Laboratory hose of 10 mm bore joins our vacuum pump at this fitting, once at the inlet and once at the outlet: 6,000 pieces a year. The hose is pushed on by hand for 20 mm, must hold under vacuum and at 1 bar, and loads the fitting with up to 60 N along its axis.

The fitting goes into a soft PTFE block with a G1/4 thread, tapped 14.5 mm deep from the block's side face. The mouth has a flat-bottomed seat, 17 mm wide and 1.2 mm deep, for an O-ring 13 x 1.5. Behind the thread the gas passage is 6.5 mm wide; don't throttle it. The fitting may stand out 50 mm at most. It meets water, ethanol and acetone vapour, and is taken out with a spanner for rinsing.

PVDF resists water and ethanol, but acetone swells and softens it, so the fitting must be made of ETFE instead. ETFE resists all three and can be injection moulded, thread included: an unscrewing sleeve forms the G1/4 end, 12 mm long, without a seam.

Three crests of 11.6 mm stretch the hose by 16%, and the root between them is 10.4 mm. The barb stands out 34 mm, of which the last 22 are for the hose.

A 20 mm collar covers the O-ring's seat and stops on the block's face, so the soft thread cannot be overtightened onto the ring. Behind it is a 17 mm hexagon for the spanner.

The bore is about 9 mm under the thread and narrows to 6.5 mm in the barb. That keeps both walls near 2 mm, measured to the thread's crests, and nowhere is it tighter than the passage behind.

The part in OpenSCAD (millimetres):

```openscad
// Hose barb.

$fn = 96;

gas_d = 6.5;
pipe_d = 13.16;
pipe_len = 12;
collar_d = 20;
// for hose of 10 bore
barb_len = 34;
barb_d = 11.6;
barb_root = 10.4;
barb_throat = 11;
eps = 0.01;

// A solid of revolution about z, from [r, z] corners.
module turned(points) {
    rotate_extrude()
        polygon(points);
}

module hexagon(af) {
    rotate(30)
        circle(r = af / 2 / cos(30), $fn = 6);
}

crests = [
    for (z = [barb_len - 17, barb_len - 11.5, barb_len - 6])
        each [[barb_root / 2, z], [barb_d / 2, z + 0.6]]
];

difference() {
    union() {
        intersection() {
            translate([0, 0, 5])
                linear_extrude(height = 7)
                    hexagon(17);
            turned([[0, 0], [9.3, 0], [9.3, 10.4], [8, 12], [0, 12]]);
        }
        turned(concat(
            [
                [0, -pipe_len],
                [pipe_d / 2, -pipe_len],
                [pipe_d / 2, 0],
                [collar_d / 2, 0],
                [collar_d / 2, 1.2],
                [9.3, 2],
                [9.3, 5],
                [barb_root / 2, 5]
            ],
            crests,
            [[barb_root / 2 - 0.2, barb_len], [0, barb_len]]
        ));
    }
    turned([
        [0, -pipe_len - eps],
        [4.6, -pipe_len - eps],
        [4.6, -pipe_len],
        [4.4, barb_throat - 3],
        [gas_d / 2, barb_throat],
        [gas_d / 2 + 0.2, barb_len],
        [gas_d / 2 + 0.2, barb_len + eps],
        [0, barb_len + eps]
    ]);
}
```
